One of two blades that meet scissor-fashion to cut trees up to 250 mm thick near the ground, this one runs under its partner with 1 mm between them; 120 a year. With the origin on its pivot, x outward and y to the rear, the stem's middle line is at x = −180 and its back at y = 2, and the blade swings 86° from open to shut. Seven M16 screws come from above on a 152 mm radius round (135, −173), at 46° and every 17° from there, a hub of 76 mm diameter sits round the pivot, behind the blade stand a web's front face, at 8° and 6 mm in front of the pivot, and a bar from (189, 15) to (263, −59), and 124 kN acts on the edge 123 mm in front of the pivot as the blades meet, while the cut butt slides over the top face among sand and stones.

An edge that meets stones must be hard yet not chip, and it must be cheap to replace. I laser-cut the blade from 12 mm wear plate of 450 HB and leave it unpainted.

The main edge is 334 mm long. When shut it still passes the stem's middle by 4 mm at the far side of a 250 mm stem, so no strip of wood is left. A shorter edge runs back from the heel toward the pivot. Both are ground at 15° from each face, with a 0.6 mm land instead of a fragile point.

The back rests against the bar and the web. Even if the bar alone took the push, 124 kN over 105 × 12 mm is 98 MPa. The screws then only clamp, and their threads use the full 12 mm.

Five grooves, 18.7 mm wide and 2.5 mm deep, run concentric with the pivot. They are milled with a 20 mm cutter that has corner radii of 5 mm. The butt rides on the ribs between them, which lie along the swing.

CAD program (FreeCAD, mm):

```python
"""Left blade. It is drawn right-handed with its pivot at (180, -82) and x = 0 on the stem's middle line, then mirrored: the pivot ends at (-180, -82) and x points inward. The underside is z = 0."""

import math
import FreeCAD as App
import Part
from FreeCAD import Vector


def polar(centre, radius, angle):
    return centre[0] + radius * math.cos(math.radians(angle)), centre[1] + radius * math.sin(math.radians(angle))


def heading(a, b):
    return math.degrees(math.atan2(b[1] - a[1], b[0] - a[0]))


SIDES = (-1, 1)
BLADE_PIVOT = (180, -82)
BACK_ANGLE, WEB_T, BACK_LENGTH = 8, 12, 185
BLADE_T = 12
BLADE_HEEL, BLADE_TIP, BLADE_ROOT = (160, -292), (494, -280), (148, -140)
BEVEL_ANGLE, BEVEL_LAND = 15, 0.6
SCREW_ARC, SCREW_ARC_R, SCREW_ARC_START, SCREW_ARC_STEP = (315, -255), 152, 46, 17
BLADE_SCREWS = [polar(SCREW_ARC, SCREW_ARC_R, SCREW_ARC_START + k * SCREW_ARC_STEP) for k in range(7)]
GROOVE_RADII, GROOVE_W, GROOVE_R, GROOVE_DEPTH, GROOVE_END, GROOVE_SWEEP = range(197, 318, 30), 20, 5, 2.5, -26, 85
BACKING_LENGTH = 105
BACKING_ANGLE = -45
BACK_END = polar(polar(BLADE_PIVOT, BACK_LENGTH, BACK_ANGLE), WEB_T / 2, BACK_ANGLE - 90)


def band(*discs):
    """The face inside a taut band laid anticlockwise round discs (x, y, r). A negative r is a hollow, 0 a sharp corner."""
    runs = []
    for a, b in zip(discs, discs[1:] + discs[:1]):
        out = heading(a, b) - 90 + math.degrees(math.asin((a[2] - b[2]) / math.dist(a[:2], b[:2])))
        runs.append((polar(a, a[2], out), polar(b, b[2], out), out))
    edges = []
    for (start, end, out), (after, _, out_after), disc in zip(runs, runs[1:] + runs[:1], discs[1:] + discs[:1]):
        edges.append(Part.LineSegment(Vector(*start), Vector(*end)).toShape())
        if disc[2]:
            turn = (out_after - out) % 360 if disc[2] > 0 else -((out - out_after) % 360)
            middle = polar(disc, disc[2], out + turn / 2)
            edges.append(Part.Arc(Vector(*end), Vector(*middle), Vector(*after)).toShape())
    return Part.Face(Part.Wire(edges))


def corners(*points):
    """Discs for band() from the corners (x, y, radius) of an anticlockwise polygon."""
    discs = []
    for a, b, c in zip(points[-1:] + points[:-1], points, points[1:] + points[:1]):
        turn = (heading(b, c) - heading(a, b) + 180) % 360 - 180
        r = math.copysign(b[2], turn) if len(b) > 2 else 0
        discs.append((*polar(b, r / math.cos(math.radians(turn / 2)), heading(a, b) + turn / 2 + 90), r))
    return discs


def rounded(*points):
    return band(*corners(*points))


def upright(origin, angle):
    """The matrix that stands an XY profile up at the origin, its x along the angle and its y along Z."""
    turn = App.Rotation(Vector(0, 0, 1), angle) * App.Rotation(Vector(1, 0, 0), 90)
    return App.Placement(Vector(*origin), turn).toMatrix()


def hub_notch(radius):
    """Where the web's front face meets a circle round the pivot."""
    return polar(BLADE_PIVOT, radius, BACK_ANGLE - math.degrees(math.asin(WEB_T / 2 / radius)))


def blade_outline():
    shoulder = polar(BACK_END, BACKING_LENGTH + 8, BACKING_ANGLE)
    return rounded(BLADE_HEEL, BLADE_TIP, (490, -205, 130), shoulder, BACK_END, hub_notch(44), (*polar(BLADE_PIVOT, 58, -58), 30), BLADE_ROOT)


def blade_edges():
    return [(BLADE_ROOT, BLADE_HEEL), (BLADE_HEEL, BLADE_TIP)]


part = blade_outline().extrude(Vector(0, 0, BLADE_T))
for place in BLADE_SCREWS:
    part = part.cut(Part.makeCylinder(16 / 2, BLADE_T + 2, Vector(*place, -1)))

floor = BLADE_T - GROOVE_DEPTH
for radius in GROOVE_RADII:  # the grooves follow the swing, so that the butt rides on the ribs between them
    origin = (*polar(BLADE_PIVOT, radius, GROOVE_END), floor)
    end = upright(origin, GROOVE_END)
    profile = rounded((-GROOVE_W / 2, 0, GROOVE_R), (GROOVE_W / 2, 0, GROOVE_R), (GROOVE_W / 2, 9), (-GROOVE_W / 2, 9)).transformed(end)
    part = part.cut(profile.revolve(Vector(*BLADE_PIVOT, 0), Vector(0, 0, -1), GROOVE_SWEEP))
    half = rounded((0, 0), (GROOVE_W / 2, 0, GROOVE_R), (GROOVE_W / 2, 9), (0, 9)).transformed(end)
    part = part.cut(half.revolve(Vector(*origin), Vector(0, 0, 1), 180))
part = part.removeSplitter()

rise = 40 * math.tan(math.radians(BEVEL_ANGLE))
for a, b in blade_edges():
    across = upright((*a, BLADE_T / 2), heading(a, b) + 90)
    for up in SIDES:
        points = [(-10, up * (BEVEL_LAND / 2 - rise / 4)), (40, up * (BEVEL_LAND / 2 + rise)), (-10, up * 20)]
        wedge = Part.Face(Part.makePolygon([Vector(x, y, -400) for x, y in points + points[:1]]))
        part = part.cut(wedge.extrude(Vector(0, 0, 800)).transformed(across))

result = part.removeSplitter().mirror(Vector(0, 0, 0), Vector(1, 0, 0))
Part.show(result)
```
